An aluminium piston must not touch the anodised bore it runs in. This part keeps them apart.

The bore is 40 H9. The piston's rim is 39.4 mm, with a groove 37 mm in diameter at the root and 2.2 mm wide. The part has to get over the rim into that groove without taking the piston apart, and air may pass it, since a separate seal sits further forward.

Motion is 25 mm strokes at up to 500 mm/s, greased, from -20 to 80 °C. Side loads are small because the load runs on its own slide. No copper alloys or PTFE, please. Volume is 5,000 a year.

A split acetal ring slides well on a greased anodised bore and can be sprung over the rim. Its inside is 37 mm, to sit on the groove's root, and its outside is 39.8 mm. It therefore stands 0.2 mm above the piston's rim all round and leaves 0.2 mm of play on diameter in the bore.

The width is 2 mm, 0.2 mm less than the groove.

The gap is 2 mm. From 20 to 80 °C, acetal grows by about π x 38 x 0.0001 x 60 = 0.7 mm round the ring, so the gap stays open and the band doesn't jam. The forward seal does the sealing, so a plain straight gap is enough.

It is injection moulded as an open ring, with the whole section in one mould half. Plastic enters opposite the gap and fills both arms equally, without a weld line.

The model, in build123d:

```python
"""Guide band. A split ring that springs over the piston's land"""

from build123d import *

BORE = 40
BAND_GROOVE_D = 37
BAND_OD, BAND_W, BAND_GAP = 39.8, 2, 2

with BuildPart() as band:
    with BuildSketch():
        Circle(BAND_OD / 2)
        Circle(BAND_GROOVE_D / 2, mode=Mode.SUBTRACT)
        Rectangle(BAND_GAP, BORE, align=(Align.CENTER, Align.MIN), mode=Mode.SUBTRACT)
    extrude(amount=BAND_W)

result = band.part
```
